- The layer between thumb and palm in a half-finger glove for the healthy hand of a stroke patient. The thumb lies folded over the palm and its tip stays bare.
- Datum: the cuff's edge on the glove's centre line; x towards the fingers, thumb side at negative y.
- Palm: the thumb enters through an oval opening, 26 mm along x by 18 mm, centred at (52, −37). Its rim, 1.5 mm thick, is sewn to this piece.
- Cover: a stretch hood goes over the thumb, is sewn round this piece's edge and follows its outline. The open end is at x = 97, for a thumb about 63 mm round.
- Only the pull of putting the glove on.
- Worn on skin; 30,000 a year.

This piece has two seams to serve: the palm's rim inside and the hood's edge outside. The oval hole is the same 26 x 18 mm as the opening in the palm, so the thumb feels no step, and at least 3.6 mm of cloth is left round it for both seams.

The outline is about 73 mm long. It is widest beside the opening, about 42 mm, where the thumb's root comes through, and narrows to 29 mm at the straight open end. That is a little under half of the thumb's 63 mm, and the hood supplies the rest. The corners away from the open end are rounded R 12, so the hood is sewn on in one run with no sharp turn.

Neoprene 1.5 mm thick is soft in the fold of the hand and stretches as the glove is pulled on. The piece is flat, so a steel-rule die cuts outline and hole together.

CAD program (CadQuery, mm):

```python
"""Thumb gusset."""

import cadquery as cq

LINING = 1.5  # thickness of this piece, wetsuit neoprene faced with stretch jersey: 0.3 MPa at 60 %
THUMB_HOLE_AT = (52, -37)
THUMB_HOLE = (13, 9)
THUMB_PLAN = [(23, -52), (59, -67), (105, -60), (105, -34), (50, -23), (25, -35)]
THUMB_END = 97

plan = (
    cq.Workplane("XY")
    .polyline(THUMB_PLAN)
    .close()
    .extrude(-LINING)
    .edges("|Z")
    .filter(lambda e: e.Center().x < THUMB_END)
    .fillet(12)
)

beyond_end = (
    cq.Workplane("YZ", origin=(THUMB_END, -45, 0))
    .rect(60, 4 * LINING)
    .extrude(20)
)

thumb_hole = (
    cq.Workplane("XY")
    .center(*THUMB_HOLE_AT)
    .ellipse(*THUMB_HOLE)
    .extrude(-LINING)
)

result = plan.cut(beyond_end).cut(thumb_hole)
```
